A pool cleaner stays upright by a hollow float hinged high on its bumper. You have the hinged half.

Take the hinge pin's centre as zero, z along the float. The pin is 6 mm in diameter, between lugs 9.6 mm apart that reach 9.5 mm from its centre. Stops allow 45° each way. They touch the sides of the hinged tongue 6.5 mm off its centreline, some 7 mm along from the pin.

The other half is an ASA cap that meets yours at z = 62 mm. It is 54 mm across there, with a recess 51.7 mm across and 2.4 mm deep. The joint must stay airtight at 2 m depth. The cap displaces 73 cm³; together we want at least 130 cm³.

The worst load is 30 N at the seam, sideways or against a stop. The float lives in sun and chlorinated water, and we build 40,000 a year.

The seam must be airtight and the cap is ASA, so this half is moulded in ASA and welded ultrasonically. A lip enters the cap's recess, and a 0.4 mm ridge on its tip melts to make the seal.

The shell swells in a smooth curve from a slim neck to 54 mm at the seam. It adds about 77 cm³, which brings the pair to 150 cm³. Its wall is 2.5 mm, thinning to about 2 mm at the neck, round the cavity's floor.

The tang is 13 mm wide to meet the stops and about 9 mm thick, which leaves play between the lugs. A sideways 30 N knock acts 52.5 mm beyond the lugs: 1,575 N mm on a section modulus of about 170 mm³ is 9 MPa, modest for ASA.

A pocket cored from inside the float leaves tang walls near 3 mm, close to the shell's own. The eye has 0.12 mm of radial clearance on the pin, enough to turn freely in water.

CAD program (FreeCAD, mm):

```python
"""Dive float base."""

import math

import FreeCAD as App
import Part
from FreeCAD import Vector

DRAFT = 1
CORE_DRAFT = 0.6
SHELL_WALL = 2.5
LIP_HIGH = 2.4
RIDGE = 0.4  # the ridge that melts in ultrasonic welding; the seam closes by as much
PIN_D = 6
LUG_R = 9.5
TANG_R = 6.5
TANG_THICK = 9
TANG_EYE_R = PIN_D / 2 + 0.12
FLOAT_R = 27
FLOAT_SEAM = 62
FLOAT_BASE_LINE = [(FLOAT_R, FLOAT_SEAM), (24.3, 41), (16, 21), (9.5, 11.5)]


def tan(degrees):
    return math.tan(math.radians(degrees))


def polar(radius, degrees):
    return radius * math.cos(math.radians(degrees)), radius * math.sin(math.radians(degrees))


def oblong(x0, x1, half, z):
    return Part.makePolygon([Vector(x0, -half, z), Vector(x1, -half, z), Vector(x1, half, z), Vector(x0, half, z),
                             Vector(x0, -half, z)])


def vee(nose, half_angle, length, x=0):
    """A wedge with a round nose at x, opening toward +x."""
    (x0, y0), (dx, dy) = polar(nose, 90 + half_angle), polar(length, half_angle)
    start, end = Vector(x + x0, y0, 0), Vector(x + x0, -y0, 0)
    sides = Part.makePolygon([start, Vector(x + x0 + dx, y0 + dy, 0), Vector(x + x0 + dx, -y0 - dy, 0), end])
    arc = Part.Arc(end, Vector(x - nose, 0, 0), start).toShape()
    return Part.Face(Part.Wire(sides.Edges + [arc]))


def tapered_block(x0, x1, half, z0, z1, draft=DRAFT):
    """A block of its stated size at z0 and smaller by the draft at z1."""
    less = abs(z1 - z0) * tan(draft)
    return Part.makeLoft([oblong(x0, x1, half, z0), oblong(x0 + less, x1 - less, half - less, z1)], True, True)


def turned(points):
    """The solid of a (radius, z) outline about the z axis."""
    wire = Part.makePolygon([Vector(r, 0, z) for r, z in points + points[:1]])
    return Part.Face(wire).revolve(Vector(0, 0, 0), Vector(0, 0, 1), 360)


def lip_outline(inner, outer, way):
    """The lip by which one shell sits in the other, with the ridge on its tip"""
    middle, draft = (inner + outer) / 2, LIP_HIGH * tan(DRAFT)
    return [(r, way * z) for r, z in [(inner, -0.5), (outer, -0.5), (outer - draft, LIP_HIGH), (middle + 0.1, LIP_HIGH + RIDGE),
                                      (middle - 0.1, LIP_HIGH + RIDGE), (inner + draft, LIP_HIGH)]]


def seam_lip(radius, wall, way):
    return turned(lip_outline(radius - wall + 0.05, radius - wall / 2, way))


def ogive(line, way):
    """The solid of a curve of (radius, z) that leaves its seam along the axis."""
    points = [Vector(r, 0, z) for r, z in line]
    end = points[-1] - points[-2]
    curve = Part.BSplineCurve()
    curve.interpolate(Points=points, InitialTangent=Vector(-0.012, 0, way), FinalTangent=Vector(end.x * 1.15, 0, end.z))
    rest = Part.makePolygon([points[-1], Vector(0, 0, line[-1][1]), Vector(0, 0, line[0][1]), points[0]])
    face = Part.Face(Part.Wire([curve.toShape()] + rest.Edges))
    return face.revolve(Vector(0, 0, 0), Vector(0, 0, 1), 360)


def inside(line, wall, way):
    """The curve one wall inside a shell's."""
    points = [Vector(r, z, 0) for r, z in line]
    steps = [(points[min(k + 1, len(points) - 1)] - points[k - 1]).normalize() for k in range(1, len(points))]
    inner = [p + Vector(-way * t.y, way * t.x, 0) * wall for p, t in zip(points[1:], steps)]
    return [(line[0][0] - wall, line[0][1]), *[(p.x, p.y) for p in inner[:-1]], (inner[-1].x + 1.5, line[-1][1] - way * wall)]


def tang_pocket(grow=0):
    """Cores the tang out from inside the float"""
    x, y = TANG_R - 3 + grow, TANG_THICK / 2 - 2.8 + grow
    return tapered_block(-x, x, y, FLOAT_BASE_LINE[-1][1] + 2 * SHELL_WALL, PIN_D / 2 + 3 - grow)


neck_r, neck = FLOAT_BASE_LINE[-1]
tang = vee(TANG_R, CORE_DRAFT, neck + 1).extrude(Vector(0, 0, 2 * TANG_THICK))
# the wedge opens upward, its thickness along y
upright = App.Rotation(Vector(0, 0, 1), Vector(1, 0, 0), Vector(0, 1, 0), "ZXY")
tang.Placement = App.Placement(Vector(0, -TANG_THICK, 0), upright)
tang = tang.common(tapered_block(-10, 10, TANG_THICK / 2 + 0.05, neck + 2, -TANG_R - 1, CORE_DRAFT))
# the blend from the neck into the tang
blend = turned([(0, LUG_R + 0.2), (TANG_THICK / 2 + 0.5, LUG_R + 0.2), (neck_r - 0.2, neck - 0.2), (neck_r - 0.2, neck + 0.5),
                (0, neck + 0.5)])
tang = tang.fuse(blend).removeSplitter()

base = ogive(FLOAT_BASE_LINE, -1).cut(ogive(inside(FLOAT_BASE_LINE, SHELL_WALL, -1), -1))
base = base.fuse(seam_lip(FLOAT_R, SHELL_WALL, 1).translated(Vector(0, 0, FLOAT_SEAM))).removeSplitter()
base = base.fuse(tang).removeSplitter()
base = base.cut(tang_pocket())
base = base.cut(Part.makeCylinder(TANG_EYE_R, 2 * TANG_THICK, Vector(0, -TANG_THICK, 0), Vector(0, 1, 0)))

result = base.removeSplitter()
Part.show(result)
```
